Two pivots of a robot's levelling linkage need a cover that also keeps their bearings in place. That is 800 covers a year.

Datum is the eye's open face. In its 62 mm bore the bearing's outer ring begins 17 mm down. The inner ring stands 4 mm further out. The bearing is a matched pair of tapered roller bearings 32007. Its cage also stands out of the outer ring, and needs a room at least 59 mm across. In the middle a 44 mm washer and the head of an M12 cap screw hold the inner rings, and the head stands 4 mm out of the datum face. These parts turn against the eye and must not rub.

Three M4 threads lie on a 75 mm circle. The smaller of the two eyes has a face about 120 mm across. The side force is about 0.3 kN. The grease in the eye has to last for life in a dusty hall.

The cover needs a long spigot for the bearing and a hollow for the screw head. Both are round, so I turn it from C45.

The spigot is 17.5 mm long and reaches into the eye, to the outer ring. At 61.82 mm it slips into the 62 mm bore. Inside, spigot and hollow are 59.2 mm, clear of the inner ring, the 44 mm washer and the bearing's cage. A bore of 58 mm would be 1 mm too narrow for the cage, which might rub. At 59.2 mm the spigot keeps a wall of 1.3 mm.

A spigot of just 17 mm would have no length to spare. Each of the pair's two outer rings may be 0.12 mm narrower than its nominal 14 mm. The rim would then land first and leave the rings up to 0.24 mm of play. Bore depth and spigot length can each be held to 0.1 mm, so the spigot needs 17.44 mm, and at 17.5 mm it lands first every time. The rim then stands up to 0.7 mm off the eye's face, and a bead of sealing compound closes that gap.

The spigot then bears the pull of the three M4 screws, far more than the 0.3 kN. Even at class 12.9 that is at most 7 kN each, 21 kN in all. On the 150 mm² of its chamfered end this makes 140 MPa, and C45 yields above 270 MPa.

The hollow continues 5 mm into the rim, so the turning screw head has at least 1 mm of air. With a rim of 8 mm, a 3 mm roof remains over it. Nothing loads the roof, and having no hole it keeps dust out and grease in.

The rim is 104 mm across, inside the smaller eye's 120 mm face. Three M4 screws take the side force at 100 N each. The cap is blackened.

CAD program (OpenSCAD, mm):

```openscad
// Plate cap.

$fn = 192;

SPIGOT_PLAY = 0.18;

ROD_BEARING_OUTER = 62;
ROD_BEARING_WIDTH = 18;
ROD_BEARING_CUP = 14;  // width of a tapered bearing's outer ring
PAIR_RING = 2;
CAGE_ROOM = 2.8;  // the spigot's bore under the cup's diameter
CAP_NIP = 0.5;  // the spigot is so much longer than the cup is deep, and lands before the rim; sealing compound fills the gap
ROD_PAIR = 2 * ROD_BEARING_WIDTH + PAIR_RING;
ROD_STAND = ROD_BEARING_WIDTH - ROD_BEARING_CUP;  // a cone stands so far out of its cup
EYE_LIP = 13;
EYE_FACE = 64;
ROD_CAP_RIM = 8;
ROD_CAP_BOLT_CIRCLE = 75;
ROD_CAP_BOLT_COUNT = 3;
ROD_CAP_HOLE = 4.5;

PLATE_CAP_D = 104;
RECESS_TOP = 5;
CHAMFER = 0.5;
eps = 0.5;

// The turned profile of a cap, as points (radius, z).
module cap_profile(d) {
    bore = (ROD_BEARING_OUTER - CAGE_ROOM) / 2;
    spigot = (ROD_BEARING_OUTER - SPIGOT_PLAY) / 2;
    end = EYE_LIP + ROD_PAIR - ROD_STAND - EYE_FACE - CAP_NIP;
    polygon([
        [0, RECESS_TOP],
        [bore, RECESS_TOP],
        // The part of a cap's profile that bears on a bearing's cup.
        [bore, end],
        [spigot - CHAMFER, end],
        [spigot, end + CHAMFER],
        [spigot, 0],
        // The rim.
        [d / 2, 0],
        [d / 2, ROD_CAP_RIM - CHAMFER],
        [d / 2 - CHAMFER, ROD_CAP_RIM],
        [0, ROD_CAP_RIM]
    ]);
}

module rod_cap_holes() {
    for (k = [0 : ROD_CAP_BOLT_COUNT - 1])
        rotate([0, 0, 360 * k / ROD_CAP_BOLT_COUNT])
            translate([ROD_CAP_BOLT_CIRCLE / 2, 0, -eps])
                cylinder(d = ROD_CAP_HOLE, h = ROD_CAP_RIM + 2 * eps);
}

difference() {
    rotate_extrude() cap_profile(PLATE_CAP_D);
    rod_cap_holes();
}
```
